When our robot's upper arm leans right back, it must land on something softer than aluminium. Please design that pad; we need 400 a year.

Take the centre of the landing face on the shoulder as datum. The face is flat and upright. Seen from behind the robot, it runs from 10.5 mm on the left to 11 mm on the right and is about 18 mm high. The arm's flat underside comes against it almost squarely, and must first touch when the two faces are 6 mm apart. That underside is backed by a gusset only as far as 13 mm to the left of the datum, so keep the load inside that.

The contact lies 45 mm below the arm's pivot. The drive can push with 330 N m, which is 7.3 kN here, and the pad must survive that repeatedly. A full-speed crash brings about 70 J, once; the pad may then be scrap. Expect coolant mist and 0 to 45 °C.

The 6 mm gap fixes the thickness, so area is what I can choose. The land leaves 21.5 mm of width, all within the gusset's reach, and about 18 mm of height. A pad of 20 × 16 mm, centred on the datum, uses most of that and still leaves a small margin for placing it.

At the drive's peak the mean pressure is 7,300 / 320 = 23 MPa. That is too much for soft rubber, so I take polyurethane of 95 Shore A. It must be the polyether kind, as the water in coolant mist slowly breaks down the polyester kind. How far it squeezes, and what a 70 J crash leaves of it, has to be tried.

The pad is a plain block with the four corners of its outline rounded to 1 mm. It can be sawn from extruded bar without a mould, which suits 400 a year. It has no screw holes, as they would take away bearing area and put metal in the contact. It is glued on, so a spent pad can be scraped off and replaced.

The model, in FreeCAD:

```python
"""Wide buffer, drawn lying on its glued face. The origin is the datum, x runs across the landing face and z points away from it."""

import FreeCAD as App
import Part
from FreeCAD import Vector

WIDE_BUFFER = (20, 16, 6)
BUFFER_R = 1


def buffer(length, width, thick):
    block = Part.makeBox(length, width, thick, Vector(-length / 2, -width / 2, 0))
    upright = [
        e for e in block.Edges
        if abs(e.Vertexes[0].Z - e.Vertexes[-1].Z) > thick / 2
    ]
    return block.makeFillet(BUFFER_R, upright)


result = buffer(*WIDE_BUFFER)
Part.show(result)
```
